Please design the panel that closes the tail of a robotic mower and gives the owner a one-hand grip. Datum: x from the centreline, y backward from the drive axle, z up from the ground.

It mounts on four bosses of the chassis tub, at x ±76 and z 90 and 128. Their faces lie at y 109, each with a 3.1 mm pilot hole 12 deep. The tub's rear wall is at y 96 to 98, from z 65 up. Its rim and lid screws reach y 114.3 between z 145 and 167.

The outer shell floats 6 mm each way in x and y. Its notch above you has its top edge at z 196 and half-widths of 118 there and 128 at z 166. Stay ahead of y 150, above z 50 and within x ±130.

The mower weighs 10.7 kg and hangs nose down from the grip. Allow 160 N, pulling backward. It lives outdoors in sun and rain. 20,000 a year.

The grip decides this part. I make the panel a hollow PP-GF30 moulding with 2.8 mm walls, drawn off backward. It is open below, so the fingers go up behind its lower edge.

The pocket is about 110 mm wide between two side ribs, enough for four fingers, with a roof at z 92. The sill below is a channel that opens backward, with its front at y 121 from z 57 to 67, and stiffens the edge that the fingers pull on. About 25 mm stays free between it and the tub.

A plain rib there, square and 1.8 mm thick, would hurt the hand: the mower's 105 N on some 80 mm of fingers would press with 105 / (80 x 1.8) = 0.73 MPa. The channel's front is 2.8 mm thick and rounded by 2 mm at both edges. The 6 mm flat that remains brings the pressure down to 105 / (80 x 6) = 0.22 MPa. The channel shows as a groove across the face, 4.4 mm wide at its floor and drafted to draw with the rest.

Pulling at the middle of the sill, z 62, levers the panel about its upper screws, so each lower screw takes 160 x 66 / 38 / 2 = 139 N. The screws sit in wells with 2.6 mm floors that land flat on the bosses. The roof rib runs between the wells, and three upright ribs back the face above it.

At the top, only a thin flap at y 137 to 140 rises to z 192. It fills the shell's notch and leaves 4 mm above it and more than 6 at each side for the float.

CAD program (CadQuery, mm):

```python
"""Rear panel."""

import math
import cadquery as cq

DRAFT = math.tan(math.radians(0.75))
SIDES = (1, -1)
BIG_CLEAR = 4.4
TAIL_SCREWS, TAIL_BOSS_Y = [(76, 90), (76, 128)], 109
PANEL_PLAN = [(124, 90, 0), (122, 128, 8), (102, 147, 6)]
PANEL_BACK = [(131.5, 55.5, 0), (139, 109, 20), (144, 121, 10), (144, 154, 8), (140.5, 163, 8), (139.7, 192, 0)]
PANEL_EDGE = [(99, 75, 0), (117, 66, 2), (119.5, 56.5, 2), (150, 54.5, 0), (150, 192.5, 0), (137, 192, 0), (137.6, 157.4, 1.5), (114.5, 156.8, 0), (114.5, 143, 0), (99, 142.6, 0)]
PANEL_WALL = 2.8
HANDLE_HALF, HANDLE_LOW, HANDLE_TOP = 56, 58, 92  # a pocket for the carrying hand, open below
SILL_Y, SILL_LOW, SILL_TOP = 121, 57, 67  # the broad front that the fingers pull on
ROOT_Y = 150  # ribs and wells start here, behind the panel


def both(corners):
    """A symmetric outline from its right half."""
    return [*corners, *((-x, y, r) for x, y, r in corners[::-1])]


def pairs(points):
    return [(side * x, z) for x, z in points for side in SIDES]


def outline(work, corners):
    """A closed line through corners (x, y, radius), the first of them sharp."""
    points = [cq.Vector(x, y) for x, y, _ in corners]
    work = work.moveTo(points[0].x, points[0].y)
    for k in range(1, len(corners)):
        point, r = points[k], corners[k][2]
        if not r:
            work = work.lineTo(point.x, point.y)
            continue
        a = (point - points[k - 1]).normalized()
        b = (points[(k + 1) % len(points)] - point).normalized()
        half = a.getAngle(b) / 2
        reach = r * math.tan(half)
        start, end = point - a * reach, point + b * reach
        middle = point + (b - a).normalized() * (r / math.cos(half) - r)
        work = work.lineTo(start.x, start.y).threePointArc((middle.x, middle.y), (end.x, end.y))
    return work.close()


def side_cut(corners, half_width=250):
    """A side profile (y, z), drawn out along x."""
    return outline(cq.Workplane("YZ"), corners).extrude(half_width, both=True)


def drafted(x, z, width, height, tip_y):
    """A block that has its size at the tip and widens toward its root."""
    depth = ROOT_Y - tip_y
    grow = 2 * depth * DRAFT
    return (
        cq.Workplane("XZ", origin=(x, tip_y, z))
        .rect(width, height)
        .workplane(offset=-depth)
        .rect(width + grow, height + grow)
        .loft(ruled=True)
    )


def panel_body(depth=0.0):
    """All ahead of the rear panel's back, sides and chamfers."""
    back = [(y - depth, z, r) for y, z, r in [(128, 30, 0), *PANEL_BACK[1:-1], (139.5, 200, 0)]]
    plan = outline(
        cq.Workplane("XY", origin=(0, 0, 20)),
        both([(x, y - 20 * (y < 100), r) for x, y, r in PANEL_PLAN]),
    )
    if depth:
        plan = plan.offset2D(-depth)
    return side_cut([(80, 30, 0), *back, (80, 200, 0)]).intersect(plan.extrude(190))


def panel_wells(out=0.0):
    tip_y = TAIL_BOSS_Y + 2.6 - out
    high = ROOT_Y - tip_y
    radius = 8.6 / 2 + out
    wells = [
        cq.Solid.makeCone(radius + high * 0.02, radius, high, cq.Vector(x, ROOT_Y, z), cq.Vector(0, -1, 0))
        for x, z in pairs(TAIL_SCREWS)
    ]
    return cq.Workplane(obj=cq.Compound.makeCompound(wells))


def panel_room(wall):
    return panel_body(wall).intersect(
        side_cut([(70, 20, 0), (150, 20, 0), (150, 156.8 - wall, 0), (70, 158.2 - wall, 0)])
    )


roof = TAIL_SCREWS[0][0] - 5
# the sill is a channel: a block with a rounded front, and a groove that hollows it from behind
sill = side_cut(
    [(150, SILL_LOW - 0.4, 0), (150, SILL_TOP + 0.4, 0), (SILL_Y, SILL_TOP, 2), (SILL_Y, SILL_LOW, 2)],
    HANDLE_HALF,
)
groove = drafted(
    0,
    (SILL_LOW + SILL_TOP) / 2,
    2 * (HANDLE_HALF - 2),
    SILL_TOP - SILL_LOW - 2 * PANEL_WALL,
    SILL_Y + PANEL_WALL,
)

room = panel_room(PANEL_WALL).cut(panel_wells(2.6)).cut(sill)
room = room.cut(drafted(0, HANDLE_TOP, 2 * roof, 1.6, 104))
for side in SIDES:
    low = HANDLE_LOW - 0.5
    room = room.cut(drafted(side * HANDLE_HALF, (low + HANDLE_TOP) / 2, 1.6, HANDLE_TOP - low, 120))
for x in (-38, 0, 38):
    room = room.cut(drafted(x, (HANDLE_TOP + 160) / 2, 1.4, 160 - HANDLE_TOP, 116))

screw_holes = (
    cq.Workplane("XZ", origin=(0, 115, 0))
    .pushPoints(pairs(TAIL_SCREWS))
    .circle(BIG_CLEAR / 2)
    .extrude(15)
)

result = (
    panel_body()
    .intersect(side_cut(PANEL_EDGE))
    .cut(room)
    .cut(groove)
    .cut(panel_wells())
    .cut(screw_holes)
)
```
